Sprung contacts on a neighbouring rover press on this part to charge ours at up to 5 A. It is carried by a 5 mm plastic disc with a 6 mm reamed hole; taking the disc's front face as zero, a steel plate with a 14 mm hole lies in front of it up to 2.66 mm, and the neighbour's face stops at 7.2 mm, so the contact surface must stand clear of the plate but short of that face. Behind the disc an M3 ring lug on a 9 mm washer, each 0.8 mm thick, must stay tight although plastic creeps; there are three per rover, so twelve a year, used in sand and damp.

Current has to pass from a front face to a screwed lug, so the stud is one piece of C360 brass, turned from rod: it conducts well and machines easily.

The head is 10 mm across, which leaves 2 mm of air to the steel plate all round. It is 6 mm high and so stands 3.3 mm proud of the plate, 1.2 mm short of the neighbour's face. A 1 mm chamfer lets the sprung contact slide on.

The shank is 6.08 mm in diameter, a press fit in the 6 mm hole. It is 5.1 mm long and ends 0.1 mm behind the disc. The screw therefore clamps lug, washer and brass together, and creep in the plastic cannot loosen them. The M3 thread is 7.5 mm deep; its drilled hole runs on into the head and leaves 2.1 mm of brass under the face.

The model, in CadQuery:

```python
"""Contact stud."""

import cadquery as cq

PITCH_OF = {2.5: 0.45, 3: 0.5, 4: 0.7, 5: 0.8, 8: 1.25}
DISC_T = 5
STUD_D = 10
STUD_L = 6
STUD_SHANK = 6.08
STUD_SHANK_L = DISC_T + 0.1


def tapped(work, size, length):
    """A tapped hole; a blind one is drilled three pitches deeper."""
    pitch = PITCH_OF[size]
    return work.cboreHole(round(size - pitch, 2), size, length, depth=length + 3 * pitch)


STUD_OUTSIDE = [(STUD_D / 2 - 1, STUD_L), (STUD_D / 2, STUD_L - 1), (STUD_D / 2, 0)]
STUD_STEM = [(STUD_SHANK / 2, 0), (STUD_SHANK / 2, 0.3 - STUD_SHANK_L), (STUD_SHANK / 2 - 0.3, -STUD_SHANK_L)]

stud = (
    cq.Workplane("XZ")
    .polyline([(0, STUD_L), *STUD_OUTSIDE, *STUD_STEM, (0, -STUD_SHANK_L)])
    .close()
    .revolve(360, (0, 0, 0), (0, 1, 0))
)
stud = tapped(stud.faces("<Z").workplane(origin=(0, 0, -STUD_SHANK_L)), 3, 7.5)

result = stud
```
